The lift of a benchtop dispensing robot runs in a hollow column. This part closes the column's front. The datum is the front face of the column's spine, on its centre line at deck level.

- The spine is 30 mm wide and has M4 threads 27.5, 155.5 and 283.5 mm up. At each, a 7 mm collar clamps the part.
- The rear covers begin 21.8 mm behind the datum, with their outsides at x ±39.
- The column's cap rests 457 mm up. Its spigot hangs 10 mm below that: 31.5 mm wide at the front, 0.3 mm behind the datum, then sloping to x ±37.2 at 21.3 mm back.
- A 3.2 mm liquid tube leaves a 5.5 mm bore in the spine 13 mm up and must not touch an edge.
- Sheets of the neighbouring pump slide across the front.
- Splashes of reagent; cleaned by hand.
- 100 a year.

Nothing pushes on this cover except the screws and the pump's sheets, so 1.5 mm 5052 is enough. It is laser cut and takes two shallow bends of about 44°, with a 1.5 mm inside radius.

The middle flat is 33 mm wide over the bends, so it lies fully on the 30 mm spine and gives the pump's sheets a plane to slide on. The two slopes follow the cap's spigot and end just short of the rear covers, which can then come off on their own. The height is the full 457 mm, so the cap covers the upper edge.

Three 4.5 mm holes pass the M4 screws and are smaller than the 7 mm collars, which therefore clamp the sheet. The tube's hole is 11.5 mm across, 3 mm clear of the spine's bore all round, so the bore guides the tube and the sheet never touches it. The long cut edges are broken by 0.3 mm for the hands that clean it.

CAD program (OpenSCAD, mm):

```openscad
// Column face. Origin: the middle of its outer face, on the deck, 1.5 mm in front of the brief's datum; y points back.

$fn = 96;
eps = 0.1;

CLEAR_4 = 4.5;  // ISO 273 clearance hole
SHEET = 1.5;  // thickness; also the inside bend radius
EDGE_BREAK = 0.3;  // brushed onto the cut edges of the long sheets
DECK_LOW = 44;
DECK_T = 12;
TRAY = 2;
DECK_Z = DECK_LOW + DECK_T - TRAY;  // the face that everything stands on
COLUMN_TOP = 514;
COLUMN_W = 78;
COLUMN_FLAT = 33;
COLUMN_FACET = 22;
CAP_T = 3;
COLUMN_H = COLUMN_TOP - CAP_T - DECK_Z;
INLET_Z = 67;
TUBING_WAY = 5.5;
FACE_SCREW_PITCH = 128;  // through collars and column face
PUMP_TOP = 370;
LID_T = 8;
SIDE_GAP = 3;
PUMP_SIDE_H = PUMP_TOP - LID_T - DECK_Z - SIDE_GAP;
PUMP_SIDE_Z = DECK_Z + SIDE_GAP + PUMP_SIDE_H / 2;
FACET_ANGLE = atan2(COLUMN_FACET, (COLUMN_W - COLUMN_FLAT) / 2);

// The column's front, filled in, at a depth below the sheet's outer face.
// Its facets run on to twice their width, and all its bends are concentric.
module front(depth) {
    far = COLUMN_W - COLUMN_FLAT / 2;
    offset(r = 2 * SHEET - depth)
        offset(delta = -2 * SHEET)
            polygon([
                [-far, 2 * COLUMN_FACET],
                [-COLUMN_FLAT / 2, 0],
                [COLUMN_FLAT / 2, 0],
                [far, 2 * COLUMN_FACET]
            ]);
}

// Outer face, with its top and bottom edges broken.
module outside() {
    hull() {
        linear_extrude(COLUMN_H) front(EDGE_BREAK);
        translate([0, 0, EDGE_BREAK])
            linear_extrude(COLUMN_H - 2 * EDGE_BREAK) front(0);
    }
}

// Space behind the sheet, flared at both ends to break the inner edges.
module inside() {
    translate([0, 0, -1])
        linear_extrude(COLUMN_H + 2) front(SHEET);
    for (end = [0, 1])
        translate([0, 0, end * COLUMN_H])
            mirror([0, 0, end])
                hull() {
                    translate([0, 0, -2 * eps])
                        linear_extrude(eps) front(SHEET - EDGE_BREAK - eps);
                    linear_extrude(EDGE_BREAK) front(SHEET);
                }
}

// Limits the facets to their width, square to the sheet, with broken edges.
module side_edges() {
    over = 1;
    hull() {
        translate([-COLUMN_FLAT / 2, -over])
            square([COLUMN_FLAT, over]);
        for (side = [0, 1])
            mirror([side, 0])
                translate([COLUMN_W / 2, COLUMN_FACET])
                    rotate(FACET_ANGLE)
                        polygon([
                            [-EDGE_BREAK - over, -over],
                            [0, EDGE_BREAK],
                            [0, SHEET - EDGE_BREAK],
                            [-EDGE_BREAK - over, SHEET + over]
                        ]);
    }
}

module face_hole(z, r) {
    translate([0, SHEET + 1, z])
        rotate([90, 0, 0])
            cylinder(h = SHEET + 2, r = r);
}

difference() {
    intersection() {
        outside();
        translate([0, 0, -1])
            linear_extrude(COLUMN_H + 2) side_edges();
    }
    inside();
    for (k = [-1, 0, 1])
        face_hole(PUMP_SIDE_Z + k * FACE_SCREW_PITCH - DECK_Z, CLEAR_4 / 2);
    face_hole(INLET_Z - DECK_Z, TUBING_WAY / 2 + 3);  // the spine's bore guides the tube clear of this edge
}
```
